This is the upright side of a seat cushion's cover, for a lounger made 300 times a year. It goes round a foam slab 1,230 x 716 mm with 28 mm corner radii, and is sewn along both edges to a top and a bottom panel, with piping between, at seams 61 mm apart. The foam must come out for washing through a 600 mm zip, with a chain 8 mm wide on a 30 mm tape, which should be out of sight; the end of the cushion next to the backrest is the hidden one. It has to stand rain, sun and repeated washing.

One strip of outdoor fabric, about 1 mm thick, goes right round, so there is a single join. The ends lap by 20 mm in the middle of a long side, away from the corners and the zip.

Both long edges turn in with a 10 mm allowance, which puts the stitching and raw edges inside the cover. A turned edge can't follow a tight corner without bunching, so the allowance is clipped three times at each corner and the band bends at those places.

The opening is a slot 600 x 8 mm at mid-height in the end beside the backrest. It shows only the zip's chain. The 61 mm height leaves enough cloth above and below the slot to sew the 30 mm tape on behind, clear of the turned edges. The strip is cut flat and sewn inside out. The edges of the slot and the outer end of the strip at the lap aren't turned in: they lie on the outside, where a plain cut would fray in the wash. The fabric is therefore a synthetic one, acrylic or polyester, and all round the 600 x 8 mm slot and across both ends of the strip it is cut with a hot knife, which seals the edge and leaves the sizes as they are.

The model, in FreeCAD:

```python
"""Seat band. The cover's side: its allowances are turned in along both edges, and the zip's opening is at the -x end."""

from math import atan2, cos, degrees, pi, radians, sin, sqrt, tan
import FreeCAD as App
import Part
from FreeCAD import Vector

SEAT_PAD_L = 1230
PAD_W = 716
PAD_T = 75
PAD_CORNER = 28
CROWN = 7
CLOTH = 1
ALLOWANCE, TAPE_R = 10, 1  # each seam lies inside the band: its own allowance, the piping's flange, then the panel's allowance
BAND_H, BAND_LAP, HEM_T = PAD_T - 2 * CROWN, 2 * ALLOWANCE, 2 * (TAPE_R + CLOTH)
BAND_FACE, HEM_L = BAND_H - HEM_T, ALLOWANCE + HEM_T - pi * (TAPE_R + CLOTH / 2)
CLIPS, CLIP_R = 3, 12  # at each corner the band's allowance is clipped so many times, and the band bends there
ZIP_L = 600
ZIP_W = 8


def band_path(length):
    """The band's middle in plan: once round from the middle of the far side, then inside its own start for the lap."""
    x, y, far, step = length / 2 - PAD_CORNER, PAD_W / 2 - PAD_CORNER, (PAD_W + CLOTH) / 2, radians(90 / CLIPS)
    r, lap = (PAD_CORNER + CLOTH / 2) / cos(step / 2), far - HEM_T / 2 + CLOTH / 2
    corners = [(u * x - r * sin(a), v * y + r * cos(a)) for n, (u, v) in enumerate(((-1, 1), (-1, -1), (1, -1), (1, 1)))
               for a in [(n * CLIPS + k + 0.5) * step for k in range(CLIPS)]]
    return [(0, far), *corners, (ALLOWANCE, far), (CLOTH, lap), (-BAND_LAP, lap)]


def straight_sides(path, radius):
    """The start and end of each straight side of the path, between bends of the given radius."""
    points = [Vector(x, y, PAD_T / 2) for x, y in path]
    runs = [q - p for p, q in zip(points, points[1:])]
    trims = [0, *(radius * tan(a.getAngle(b) / 2) for a, b in zip(runs, runs[1:])), 0]
    return [(p + run * (s / run.Length), q - run * (e / run.Length))
            for p, q, run, s, e in zip(points, points[1:], runs, trims, trims[1:])]


def bend(p, q, corner, radius):
    """The arc from p to q that rounds the corner."""
    chord_middle = (p + q) * 0.5
    rise = radius - sqrt(radius ** 2 - ((q - p).Length / 2) ** 2)
    return Part.Arc(p, chord_middle + (corner - chord_middle).normalize() * rise, q).toShape()


def rectangle(height, width):
    """A rectangular wire across the band, centred on the origin."""
    y, z = width / 2, height / 2
    return Part.makePolygon([Vector(0, -y, -z), Vector(0, y, -z), Vector(0, y, z), Vector(0, -y, z), Vector(0, -y, -z)])


def slot(height, width):
    """A round-ended face across the band, with the given height between the centres of its ends."""
    r, z = width / 2, height / 2
    a, b, c, d = Vector(0, -r, -z), Vector(0, -r, z), Vector(0, r, z), Vector(0, r, -z)
    outline = [
        Part.LineSegment(a, b),
        Part.Arc(b, Vector(0, 0, z + r), c),
        Part.LineSegment(c, d),
        Part.Arc(d, Vector(0, 0, -z - r), a),
    ]
    return Part.Face(Part.Wire([curve.toShape() for curve in outline]))


length = SEAT_PAD_L

path = band_path(length)
bend_r = CLIP_R + CLOTH / 2
sides = straight_sides(path, bend_r)

first, last = sides[0]
edges = [Part.LineSegment(first, last).toShape()]
for (p, q), (x, y) in zip(sides[1:], path[1:]):
    edges.append(bend(last, p, Vector(x, y, PAD_T / 2), bend_r))
    edges.append(Part.LineSegment(p, q).toShape())
    last = q
middle = Part.Wire(edges)

band = middle.makePipeShell([rectangle(BAND_FACE, CLOTH).translated(first)], True, False)

hem = slot(BAND_H - HEM_T, HEM_T)
hem = hem.cut(slot(BAND_H - 2 * CLOTH - 2 * TAPE_R, 2 * TAPE_R))
hem = hem.cut(Part.Face(rectangle(BAND_H - 2 * HEM_L, HEM_T)))

hems = []
for p, q in sides[:-2]:
    run = q - p
    turn = App.Rotation(Vector(0, 0, 1), degrees(atan2(run.y, run.x)))
    side_hem = hem.extrude(Vector(run.Length, 0, 0))
    side_hem.Placement = App.Placement(p + turn.multVec(Vector(0, (HEM_T - CLOTH) / 2, 0)), turn)
    hems.extend(side_hem.Solids)
band = band.multiFuse(hems)

# The opening and both ends of the strip are cut with a hot knife, which seals their edges against fraying
band = band.cut(Part.makeBox(4 * CLOTH, ZIP_L, ZIP_W,
                             Vector(-length / 2 - 2 * CLOTH, -ZIP_L / 2, (PAD_T - ZIP_W) / 2)))

result = band.removeSplitter()
Part.show(result)
```
